We need the part that joins two castors to the underframe of a drinks kiosk. It runs between two square steel tubes, front and rear, whose inner faces are 1,290 mm apart.

Measured from either face, a castor's centre lies 47 mm in. Each castor has four M8 screws on a 70 mm square. They come from below through a 1.5 mm floor sheet and reach 8.5 mm into your part. The wheel trails its swivel by 42 mm in any direction.

When the kiosk rocks on two wheels, one castor carries 4.6 kN. There is 45 mm of height above the floor sheet, and 59 mm to the nearer rail beside the castors' centreline. Indoor use; 300 a year.

The worst case is a wheel trailing inward, 47 + 42 = 89 mm from the weld. The near end then carries 4.6 × 1,201 / 1,290 = 4.28 kN.

A flat bar of 100 × 12 mm takes this. Across a pair of screw holes it has 84 × 12² / 6 = 2,016 mm³, so the stress is 4,280 × 89 / 2,016 = 189 MPa, against a yield of 235 for S235. That margin is modest, but the case is rare.

The 12 mm also gives the M8 screws their full 8.5 mm of thread, so no nuts are needed inside the frame. A thin-walled tube would need inserts. The 100 mm width leaves 15 mm from each hole's centre to the edge.

The bar is sawn to 1,290 mm, drilled and tapped with two groups of four holes, then welded in and powder-coated with the frame. It is the same from either end.

CAD program (build123d, mm):

```python
"""Castor bar. y = 0 is the front tube's outer face, so its inner face lies at y = 45; z = 0 is the top of the floor sheet."""

import math
from functools import cache
from build123d import *

TUBE = 45
DEPTH = 1380
CASTOR_BAR_T = 12
CASTOR_Y = 92
CASTOR_BOLTS = 70
CUT = Mode.SUBTRACT


def outline(corners):
    """A flat face through corners (u, v) or (u, v, radius)."""
    points, ends, edges = [Vector(*c[:2]) for c in corners], [], []
    for k, (p, c) in enumerate(zip(points, corners)):
        if len(c) < 3 or not c[2]:
            ends.append((p, None, p))
            continue
        a, b = (points[k - 1] - p).normalized(), (points[(k + 1) % len(points)] - p).normalized()
        half = math.acos(a.dot(b)) / 2
        ends.append((p + a * (c[2] / math.tan(half)), p + (a + b).normalized() * (c[2] / math.sin(half) - c[2]), p + b * (c[2] / math.tan(half))))
    for (start, middle, end), following in zip(ends, ends[1:] + ends[:1]):
        if middle is not None:
            edges.append(Edge.make_three_point_arc(start, middle, end))
        if (following[0] - end).length > 1e-6:
            edges.append(Edge.make_line(end, following[0]))
    face = Face(Wire(edges))
    return face if face.normal_at().Z > 0 else -face


def box(u0, u1, v0, v1, r=0):
    """A rectangle between its edges, with round corners."""
    return outline([(u0, v0, r), (u1, v0, r), (u1, v1, r), (u0, v1, r)])


def on_y(y):
    """A plane across Y that faces the viewer: u is x, v is z."""
    return Plane.XZ.offset(-y)


def on_z(z):
    return Plane.XY.offset(z)


def along_y(sketch, y0, y1, mode=Mode.ADD):
    extrude(on_y(y0) * sketch, amount=y1 - y0, dir=(0, 1, 0), mode=mode)


def holes(plane, spots, d, depth):
    """Holes into the face on that plane, against its normal."""
    with Locations(*[plane.location * Pos(*s) for s in spots]):
        Cylinder(d / 2, depth, align=(Align.CENTER, Align.CENTER, Align.MAX), mode=CUT)


def square(side, u=0, v=0):
    return [(u + a * side / 2, v + b * side / 2) for a in (-1, 1) for b in (-1, 1)]


@cache
def make_castor_bar():
    with BuildPart() as p:
        along_y(box(-50, 50, 0, CASTOR_BAR_T), TUBE, DEPTH - TUBE)
        holes(on_z(CASTOR_BAR_T), square(CASTOR_BOLTS, 0, CASTOR_Y) + square(CASTOR_BOLTS, 0, DEPTH - CASTOR_Y), 8, CASTOR_BAR_T)
    return p.part


result = make_castor_bar()
```
